- Four push keys for the right hand of a drone's remote. 200,000 sets a year.
- Datum: centre of the remote; x right, y away from the user, z up from its underside.
- Switches below the keys: tops at z 29.0, travel 0.25, force 1.6 N.
- Switch centres: (50.8, −8), (40.3, −8), (40.3, −17.3), (52.7, −21).
- Face openings: three of 8.6 × 5.8; the last is round, 7.6 across.
- Face: inside at z 30.5, outside at z 32, with a collar up to z 34 round the last key.
- Three 1.2 mm pins hang from the face at (29, −12), (46.5, −31.5) and (61.2, −13), with shoulders at z 30.3. Once the keys are in, the pins' ends are heat-staked into heads that hold the set up against the shoulders.
- Keep clear of a 4.4 mm screw boss at (34, −25), and of walls at x 63.4 and y −36.7.
- Keys must not rattle or press their switches at rest.

Four loose keys would mean four parts to place and four to rattle. Instead they hang on straps from one U-shaped bar, moulded together in glossy ABS. The bar passes outside the screw boss and has an eye at each pin.

Bar and straps are 1.2 mm thick. They fill the space below the pins' shoulders and leave 0.1 mm above the switches, so nothing is pressed at rest.

Each strap is 1.44 mm wide and runs to the part of the bar that gives it free length. The shortest has 5.6 mm. For the 0.35 mm of play and travel it needs about 0.6 N, beside the switch's 1.6 N, which still feels light.

The keys are 8 × 5.2 mm and stand 1 mm proud of the face. The round one is 7 mm across and 2 mm taller, to clear its collar. All are hollow below, so that thick plastic doesn't sink the glossy tops, with a rib left across to meet the switch. That rib is 0.6 mm thick, half as thick as the top it stands on; at the top's full 1.2 mm it would itself sink a line into the gloss.

The model, in FreeCAD:

```python
"""Right keys."""

import FreeCAD as App
import Part
from FreeCAD import Vector
from math import acos, cos, radians, tan

DRAFT = 1.0
PLAY = 0.1
KEY_Z, KEY_TOP, STRAP_T, STRAP_W, KEY_BAR_Y = 29.1, 33, 1.2, 1.6, -31.5
SIDE_KEYS = [(50.8, -8, 8, 5.2, KEY_TOP), (40.3, -8, 8, 5.2, KEY_TOP), (40.3, -17.3, 8, 5.2, KEY_TOP), (52.7, -21, 7, 7, KEY_TOP + 2)]
KEY_BAR_X = (29, 61.2)
KEY_EYE = 1.8
KEY_PIN = 1.2
SIDE_KEY_PINS = [(KEY_BAR_X[0], -12), (46.5, KEY_BAR_Y), (KEY_BAR_X[1], -13)]


def oblong(x, y, w, h, r=0):
    return [(x + sx * w / 2, y + sy * h / 2, r) for sx, sy in ((-1, -1), (1, -1), (1, 1), (-1, 1))]


def mitred(before, here, after, z, inset):
    """The corner of two lines after both have moved to their left by inset."""
    a = Vector(here[0] - before[0], here[1] - before[1], 0)
    b = Vector(after[0] - here[0], after[1] - here[1], 0)
    a.normalize()
    b.normalize()
    return Vector(here[0], here[1], z) + Vector(-a.y - b.y, a.x + b.x, 0) * (inset / (1 + a.dot(b))), a, b


def outline(corners, z=0, inset=0):
    """A wire through corners (x, y, radius), listed anticlockwise, moved inward by inset."""
    turns = []
    for before, here, after in zip([corners[-1], *corners], corners, [*corners[1:], corners[0]]):
        p, a, b = mitred(before, here, after, z, inset)
        if len(here) > 2 and here[2]:
            r, half = max(here[2] - inset * (1 if a.cross(b).z > 0 else -1), 0.2), acos(a.dot(b)) / 2
            inward = b - a
            inward.normalize()
            turns.append((p - a * (r * tan(half)), p + inward * (r * (1 / cos(half) - 1)), p + b * (r * tan(half))))
        else:
            turns.append((p,))
    edges = []
    for turn, following in zip(turns, [*turns[1:], turns[0]]):
        if len(turn) == 3:
            edges.append(Part.Arc(*turn).toShape())
        edges.append(Part.LineSegment(turn[-1], following[0]).toShape())
    return Part.Wire(edges)


def prism(corners, z0, z1, inset=0, draft=DRAFT):
    """The outline drawn from z0 to z1, narrowing by the draft."""
    return Part.makeLoft([outline(corners, z0, inset), outline(corners, z1, inset + abs(z1 - z0) * tan(radians(draft)))], True, True)


def rib(x, y, w, h, z0, z1, draft=DRAFT / 2):
    return prism(oblong(x, y, w, h), z0, z1, draft=draft)


def key_plan(key):
    x, y, w, h, _ = key
    return oblong(x, y, w, h, w / 2 - 0.05 if w == h == SIDE_KEYS[-1][2] else 2.3)


def strap_root(key):
    """Where a key's strap leaves the bar of its set."""
    (x, y), edge = key[:2], STRAP_W / 2
    return (x, KEY_BAR_Y + edge) if y < -10 else (KEY_BAR_X[1] - edge if x > 45 else KEY_BAR_X[0] + edge, y)


def key_set(keys, bar, pins):
    """Keys that hang on springy straps from one bar."""
    keyset = Part.Face(outline(bar, KEY_Z)).extrude(Vector(0, 0, STRAP_T))
    parts = [Part.makeCylinder(KEY_EYE, STRAP_T, Vector(x, y, KEY_Z)) for x, y in pins]
    for key in keys:
        (x, y), (rx, ry) = key[:2], strap_root(key)
        w, h = abs(x - rx) + STRAP_W * 0.9, abs(y - ry) + STRAP_W * 0.9
        parts.append(Part.makeBox(w, h, STRAP_T, Vector((x + rx - w) / 2, (y + ry - h) / 2, KEY_Z)))
    keyset = keyset.multiFuse(parts).removeSplitter()
    for x, y in pins:
        keyset = keyset.cut(Part.makeCylinder((KEY_PIN + PLAY) / 2, STRAP_T + 2, Vector(x, y, KEY_Z - 1)))
    for key in keys:
        x, y, w, h, top = key
        plan = key_plan(key)
        cap = Part.makeLoft([outline(plan, KEY_Z), outline(plan, top - 0.5, 0.08), outline(plan, top - 0.15, 0.3), outline(plan, top, 0.7)], True, True)
        keyset = keyset.fuse(cap).removeSplitter()
        keyset = keyset.cut(prism(plan, KEY_Z, top - 1.2, 1.2).cut(rib(x, y, 0.6, h, top, KEY_Z - 1)))  # the rib is half as thick as the top, so as not to sink it
    return keyset.removeSplitter()


def make_right_keys():
    (a, b), y, h = KEY_BAR_X, KEY_BAR_Y, STRAP_W / 2
    bar = [(a - h, -6.5), (a - h, y - h), (b + h, y - h, 7), (b + h, -6.5), (b - h, -6.5), (b - h, y + h, 7 - STRAP_W), (a + h, y + h), (a + h, -6.5)]
    return key_set(SIDE_KEYS, bar, SIDE_KEY_PINS)


result = make_right_keys()
Part.show(result)
```
